A lid closes the inspection opening above the brake of an electric cylinder and keeps dust out. The opening is a 10 mm hole in a flat, horizontal face, with three M2 threads, 5 mm deep, on a 16 mm circle round it. It carries no load, but fitters take it off at every brake check in a dry factory hall, and no edge or screw should catch a sleeve. 500 are needed a year.

Repeated removal and no load call for a small, tough disc that needs no coating. I turn it from 303 stainless bar, which cuts freely, and drill the three holes on the mill.

The disc is 22 mm across and 2 mm thick. That leaves 0.7 mm of rim, edge chamfer included, outside the 4.6 mm countersinks, and 0.9 mm of straight hole below them. The screw heads lie flush. A spigot of 9.9 mm, 2 mm long, drops into the opening, so the lid is centred before the small screws are started. It also lengthens the path for dust, since there is no gasket to lose. The outer edge has a 0.3 mm chamfer.

The part in build123d (millimetres):

```python
"""Window lid."""

from math import cos, hypot, radians, sin
from build123d import *

CLEARANCE = {2: 2.4, 3: 3.4, 4: 4.5, 5: 5.5, 6: 6.6}
COUNTERSINK = {2: 4.6, 6: 13.6}  # for ISO 10642 heads
LID_D = 22
LID_T = 2
LID_CIRCLE = 16
LID_M = 2
WINDOW_D = 10
LID_SPIGOT = 2


def circle_of(diameter, count, start=0):
    return [(diameter / 2 * cos(radians(start + 360 * k / count)), diameter / 2 * sin(radians(start + 360 * k / count))) for k in range(count)]


LID_HOLES = circle_of(LID_CIRCLE, 3, 30)


def chamfered(outside, inside):
    """Both sides of a round piece as (diameter, z) points, with their chamfers cut."""
    loop = outside + inside[::-1]

    def broken(k):
        d, z, *size = loop[k]
        if not size:
            return [(d, z)]
        ways = [((n[0] - d) / 2, n[1] - z) for n in (loop[k - 1], loop[(k + 1) % len(loop)])]
        return [(d + 2 * size[0] * r / hypot(r, h), z + size[0] * h / hypot(r, h)) for r, h in ways]

    return ([p for k in range(len(outside)) for p in broken(k)], [p for k in range(len(outside), len(loop)) for p in broken(k)][::-1])


def half_section(outside, inside=None):
    outer, inner = chamfered(outside, inside or [(0, outside[0][1]), (0, outside[-1][1])])
    with BuildSketch(Plane.XZ) as section:
        Polygon(*[(d / 2, z) for d, z in outer + inner[::-1]], align=None)
    return section.sketch


def on_rear(points, z):
    return Locations(*[Pos(x, y, z) for x, y in points])


LID_OUTSIDE = [(WINDOW_D - 0.1, -LID_SPIGOT, 0.3), (WINDOW_D - 0.1, 0), (LID_D, 0), (LID_D, LID_T, 0.3)]

with BuildPart() as lid:
    revolve(half_section(LID_OUTSIDE), Axis.Z)
    with on_rear(LID_HOLES, LID_T):
        CounterSinkHole(CLEARANCE[LID_M] / 2, COUNTERSINK[LID_M] / 2, counter_sink_angle=90)

result = lid.part
```
